At the motor end of a coater's traverse, an upright ties a 200 mm wide base plate (M5 at y 0 and ±80, 6 mm dowels at y ±40) to two rail beams at y ±60 (two M5 each at z 87, 7 mm either side of the beam's middle, dowel at z 77) and two bars on top at z 125 (M5 at x 5, y ±60); 150 a year. With x from the beams' ends, a belt runs at x 7 between pulleys of 32 mm at y 0, z 86 and y 63, z 40, and must be replaceable from the cabinet's side wall at x 19. A probe lead comes down at x -6, y 30 to an 8 mm thick connector on the outer face, screwed at y -44, z 111.5; a home switch is fixed to the front edge at z 18 and 34 by M4, and a buffer at y 0, z 116 takes 140 N.

The belt lies in the plane of this upright: it runs inside the plate's thickness and adds no length to the machine. The part is milled from 6061, 12 x 200 x 125 mm.

A slanted window, 38 mm wide with round ends, follows the line between the pulleys and clears their flanges by 3 mm. Belt and motor pulley come out through it sideways, with the frame still assembled. About 6 mm of metal stays between window and rear beam's dowel.

The outer face is cut back by 2 mm over the top 21.5 mm. On the full face the 8 mm connector would reach x 20 and foul the side wall; now it ends at x 18. An open notch in the top edge, 24 mm wide and 19 mm deep, lets the probe's lead through.

The 12 mm thickness leaves room for M5 threads in top and bottom edge, M4 in the front edge, and the beams' screw heads, sunk 5.5 mm.

The model, in build123d:

```python
"""Drive support. Here x counts from the middle of the plate's thickness, 6 mm outward of the beams' ends."""

import math
from build123d import *

UP = (0, 0, 1)
DOWN = (0, 0, -1)
LEFT = (-1, 0, 0)
RIGHT = (1, 0, 0)
BACK = (0, 1, 0)
ABOVE = (Align.CENTER, Align.CENTER, Align.MIN)
PITCH = {2: 0.4, 3: 0.5, 4: 0.7, 5: 0.8, 6: 1}
CLEAR = {3: 3.4, 4: 4.5, 5: 5.5, 6: 6.6}
COUNTERBORE = {3: 6.5, 4: 8, 5: 9.5, 6: 11}
HEAD_ROOM = {m: m + 0.5 for m in COUNTERBORE}
THREAD_L = {2: 6.5, 3: 7, 4: 8, 5: 11, 6: 12}
LEAD_IN = 0.5
PIN_TIGHT = 0.02
WALL = 2
FOOT_H = 20
WINDOW_Z = 86.5
STROKE_SLOT_Y = -22.5
STROKE_SWITCH_AT = (4, -12)
BASE_L, BASE_W, BASE_T = 532, 200, 12
SUPPORT_T, SUPPORT_H, SUPPORT_SCREWS_Y, SUPPORT_DOWELS_Y = 12, 125, (-80, 0, 80), (-40, 40)
SUPPORT_X = (BASE_L - SUPPORT_T) / 2
DOWEL_D, DOWEL_L = 6, 24  # shut in between the cabinet's floor and the end supports
BEAM_Y = 60
BEAM_Z = 94
BEAM_SCREWS, BEAM_DOWEL_Z = [(-7, -7), (7, -7)], -17
RUNNER_H = 16
SCREW_Z = 86
BELT_PITCH = 3
BELT_TEETH = 82
PULLEY_TEETH = 30
BELT_CENTRES = (BELT_TEETH - PULLEY_TEETH) * BELT_PITCH / 2
MOTOR_Z = 40
MOTOR_Y = math.sqrt(BELT_CENTRES**2 - (SCREW_Z - MOTOR_Z) ** 2)
BELT_WINDOW = 38
CARRIAGE_T = 12
CARRIAGE_Z = BEAM_Z + RUNNER_H
BUFFER_Z = CARRIAGE_Z + CARRIAGE_T / 2
SWITCH_PLATE_SCREWS = (-20, -4)
BEARER_Y = 60
BEARER_SCREW_X = SUPPORT_X - 1
PROBE_NOTCH, PROBE_REBATE = (24, 19, 7), (2, 21.5)  # in the drive support, for the probe's lead and its connector
CONNECTOR = (20, 16, 8)
CONNECTOR_Y = -34
PROBE_GROMMET_AT = (234, 30)
FRAME_Z = FOOT_H + WALL + BASE_T
SWITCH_Z = FOOT_H + WINDOW_Z + STROKE_SLOT_Y + STROKE_SWITCH_AT[1]


def facing(at, way):
    """A place whose z points along way; on an upright face its y points up."""
    return Plane(at, RIGHT if way in (UP, DOWN) else Vector(UP).cross(Vector(way)), way).location


def drill(places, way, d, depth):
    with Locations(*[facing(at, way) for at in places]):
        Cylinder(d / 2, depth, align=ABOVE, mode=Mode.SUBTRACT)


def tap(places, way, m, depth=None):
    """Threads, the core drilled three pitches deeper. All are blind but the buffer's, whose core of 10.1 mm breaks through the 10 mm left there; it may be drilled right through."""
    depth = depth or THREAD_L[m]
    drill(places, way, m - PITCH[m], depth + 3 * PITCH[m])
    drill(places, way, m, depth)


def counterbore(places, way, m, depth):
    drill(places, way, CLEAR[m], depth)
    drill(places, way, COUNTERBORE[m], HEAD_ROOM[m])


def end_support(inward):
    """What the two end supports have in common; inward is the side of the buffer."""
    with BuildPart() as support:
        Box(SUPPORT_T, BASE_W, SUPPORT_H, align=ABOVE)
        for beam in (-BEAM_Y, BEAM_Y):
            counterbore([(-inward * SUPPORT_T / 2, beam + y, BEAM_Z + z) for y, z in BEAM_SCREWS], (inward, 0, 0), 5, SUPPORT_T)
            drill([(-SUPPORT_T / 2, beam, BEAM_Z + BEAM_DOWEL_Z)], RIGHT, DOWEL_D - PIN_TIGHT, SUPPORT_T)
        tap([(inward * (SUPPORT_X - BEARER_SCREW_X), y, SUPPORT_H) for y in (-BEARER_Y, BEARER_Y)], DOWN, 5)
        tap([(0, y) for y in SUPPORT_SCREWS_Y], UP, 5)
        drill([(0, y) for y in SUPPORT_DOWELS_Y], UP, DOWEL_D + PIN_TIGHT, DOWEL_L - BASE_T + 1)
        tap([(inward * SUPPORT_T / 2, 0, BUFFER_Z)], (-inward, 0, 0), 4)
    return support.part


def probe_notch():
    width, depth, radius = PROBE_NOTCH
    with BuildSketch(Plane.YZ.offset(SUPPORT_T / 2 + LEAD_IN)) as floor, Locations((PROBE_GROMMET_AT[1], SUPPORT_H)):
        RectangleRounded(width, 2 * depth, radius)
    return floor.sketch


def probe_seat():
    rebate, drop = PROBE_REBATE
    with BuildSketch(Plane.YZ.offset(SUPPORT_T / 2 - rebate)) as floor, Locations((0, SUPPORT_H)):
        Rectangle(2 * BASE_W, 2 * drop)
    return floor.sketch


(rebate, drop), notch, seat = PROBE_REBATE, probe_notch(), probe_seat()
with BuildPart() as support:
    add(end_support(-1))
    with BuildSketch(Plane.YZ):  # the belt runs in this window, and comes out of it with the motor's pulley
        SlotCenterPoint((MOTOR_Y / 2, (SCREW_Z + MOTOR_Z) / 2), (MOTOR_Y, MOTOR_Z), BELT_WINDOW)
    extrude(amount=SUPPORT_T, both=True, mode=Mode.SUBTRACT)
    extrude(notch, 2 * SUPPORT_T, dir=LEFT, mode=Mode.SUBTRACT)
    extrude(seat, SUPPORT_T, dir=RIGHT, mode=Mode.SUBTRACT)
    tap([(SUPPORT_T / 2 - rebate, CONNECTOR_Y - CONNECTOR[0] / 2, SUPPORT_H - drop + CONNECTOR[1] / 2)], LEFT, 2)
    tap([(0, -BASE_W / 2, SWITCH_Z - FRAME_Z + z) for z in SWITCH_PLATE_SCREWS], BACK, 4)

result = support.part
```
